The outline of a grilling basket's lid must also act as the spring of its catch. Taking the axis of the base's front wire as datum, the base is 3 mm wire with side axes 47 mm apart, slanting in between 263 and 276 mm to two handle legs about 23 mm apart; the lid lies on these sides, is hinged by loose rings that let its front rise 2.1 mm, and carries two cross bars at 39 and 239 mm. At 308 mm a sliding loop surrounds the legs and the lid's end, holds the latter's axes 5.6 mm above the legs', and must be pressed with about 16 N; it arrives from the grip side, must not slip back by itself, and parks at 355 mm. Turned over a fire, the lid carries 3 N of food; 200,000 are needed yearly.

The catch needs a spring that survives the fire and can't get lost, so the frame's own wire does the work. It is one loop of 3 mm S355 wire, formed on a CNC bender and butt welded on a straight side.

The frame follows the base's sides and narrows to a round-ended tongue above the legs. From 255 mm the tongue slopes up by 3.3°, which brings it to the loop's height with the front of the lid raised. This is its locked position. The bender sets it 3° higher, so that it presses on the loop. At 16 N the bending is 16 × 53 / 5.3 mm³ = 160 MPa, under half of yield.

The tongue climbs on to a crest at 319 mm, about 0.5 mm higher than at the loop, which must press it down to come off. Beyond the crest the end is bent down by 10° to lead the loop on. It stops at about 335 mm, 19 mm short of the parked loop.

CAD program (CadQuery, mm):

```python
"""Lid frame. The origin is on the axis of its own front wire, 3 mm above the base's when the lid lies flat; RIM_Z, LID_Z and LOOP_Z are heights above the table."""

from math import asin, atan2, degrees, radians, sqrt, tan
import cadquery as cq

FRAME_D = 3
LOOP_D = 1.8
RING_D = 1.2
FRAME_R = 5
RIM_Y, RIM_Z = 23.5, 33
SHOULDER_X, NECK_X = 263, 276
NECK_Y, LEG_Y = 11.5, 12.5  # half the spacing of the base's handle legs: at the neck, where the tongue shares it, and in the grip, which springs them apart
LID_Z = RIM_Z + FRAME_D
SET_X, CREST_X, TONGUE_X = 255, 319, 334  # it rises from an upward set to a crest, which the loop must climb to come off
LEAD_IN = 10  # degrees: beyond the crest the round end is bent down to lead the loop on
RING_OUTSIDE = 10.5
RING_R = (RING_OUTSIDE - RING_D) / 2
RING_PLAY = RING_R - (RING_D + FRAME_D) / 2  # of a nose wire, from the ring's centre
RING_SPAN = 2 * RING_PLAY  # between the nose wires, with the rings taut
LOOP_X, LOOP_HEIGHT = 308, 13
LOCK_Y = 11.7  # the legs in the loop, sprung apart by the grip
LOOP_PLAY = 0.2  # a side, where the legs are widest
LOOP_Y = LEG_Y + (FRAME_D + LOOP_D) / 2 + LOOP_PLAY


def in_loop(y):
    """How far above or below the loop's middle a frame wire at y meets its round end."""
    return sqrt(((LOOP_HEIGHT - LOOP_D - FRAME_D) / 2) ** 2 - (y - LOOP_Y + LOOP_HEIGHT / 2) ** 2)


LOOP_Z = RIM_Z + in_loop(LOCK_Y)
LID_TILT = degrees(asin((RING_SPAN - FRAME_D) / SET_X))  # locked, the lid rocks on its set until the rings are taut
TONGUE_SET = LID_TILT + degrees(atan2(LOOP_Z + in_loop(NECK_Y) - LID_Z, LOOP_X - SET_X))
CREST_RISE = (CREST_X - SET_X) * tan(radians(TONGUE_SET))


def frame_path(*far):
    """The far side through the given corners, the nose, the near side, and a round end that joins them."""
    corners = [cq.Vector(*p) for p in (*far, *[(x, -y, z) for x, y, z in reversed(far)])]
    edges = []
    start = corners[0]
    for before, corner, after in zip(corners, corners[1:], corners[2:]):
        along = (corner - before).normalized()
        onward = (after - corner).normalized()
        setback = FRAME_R * tan(along.getAngle(onward) / 2)
        bend_start = corner - along * setback
        bend_end = corner + onward * setback
        edges.append(cq.Edge.makeLine(start, bend_start))
        edges.append(cq.Edge.makeTangentArc(bend_start, along, bend_end))
        start = bend_end
    end = corners[-1]
    edges.append(cq.Edge.makeLine(start, end))
    edges.append(cq.Edge.makeTangentArc(end, (end - start).normalized(), corners[0]))
    return cq.Wire.assembleEdges(edges)


def lid_path():
    end_x = TONGUE_X - NECK_Y
    end = (end_x, NECK_Y, CREST_RISE - (end_x - CREST_X) * tan(radians(LEAD_IN - TONGUE_SET)))
    tongue = [(CREST_X, NECK_Y), (NECK_X, NECK_Y), (SHOULDER_X, RIM_Y), (SET_X, RIM_Y)]
    return frame_path(end, *[(x, y, (x - SET_X) * tan(radians(TONGUE_SET))) for x, y in tongue], (0, RIM_Y, 0))


path = lid_path()

result = (
    cq.Workplane(cq.Plane(origin=path.startPoint(), normal=path.tangentAt(0)))
    .circle(FRAME_D / 2)
    .sweep(path, transition="transformed")
)
```
